On a mower's four wheel shafts and its generator shaft, one centre bolt holds a hub or pulley against the shaft's shoulder. This part passes the bolt's force to the hub.

Requirements:
- Bolt: M8 with a flanged head, flange 18 across, pulled to about 15 kN.
- Wheel hub: end face 44 across, with a splined opening that reaches 25.
- Generator pulley: end face 45 across, with a 20 bore whose keyway reaches 12.8 from the axis.
- Both shafts end 1 mm below the hub's face; the force must go into the hub, not the shaft.
- One part for both places, within the end faces.
- Outdoors, washed down.
- 2,000 a year.

The bolt's flange is smaller than the opening it has to bridge, so this washer works in bending and a standard thin one would dish into the bore.

I make it 34 across, which leaves a seat about 4 wide around the spline or keyway and stays inside both end faces. The hole is 10, easy over an M8.

At 15 kN the bending across a diameter is 15,000 × (12.5 − 9) / π = 16.7 N m. The section, (34 − 10) × 4² / 6 = 64 mm³, then sees about 260 MPa. S235 would yield, so it is S355, 4 mm thick.

It is a flat ring, laser-cut, tumbled to take off the burr and zinc plated against the wet.

The part in build123d (millimetres):

```python
"""Hub washer."""

from build123d import *

PLATE = 4
HUB_WASHER_D, HUB_WASHER_HOLE = 34, 10
BOTTOM = (Align.CENTER, Align.CENTER, Align.MIN)


def rod(d, z0, z1, places=((0, 0, 0),), mode=Mode.ADD):
    """Cylinders along z from z0 to z1, at each place."""
    with Locations(*places), Locations((0, 0, min(z0, z1))):
        Cylinder(d / 2, abs(z1 - z0), align=BOTTOM, mode=mode)


def bore(d, z0, z1, places=((0, 0, 0),)):
    rod(d, z0, z1, places, Mode.SUBTRACT)


bore_d = HUB_WASHER_HOLE
outside = HUB_WASHER_D
high = PLATE

with BuildPart() as ring:
    rod(outside, 0, high)
    bore(bore_d, 0, high)

result = ring.part
```
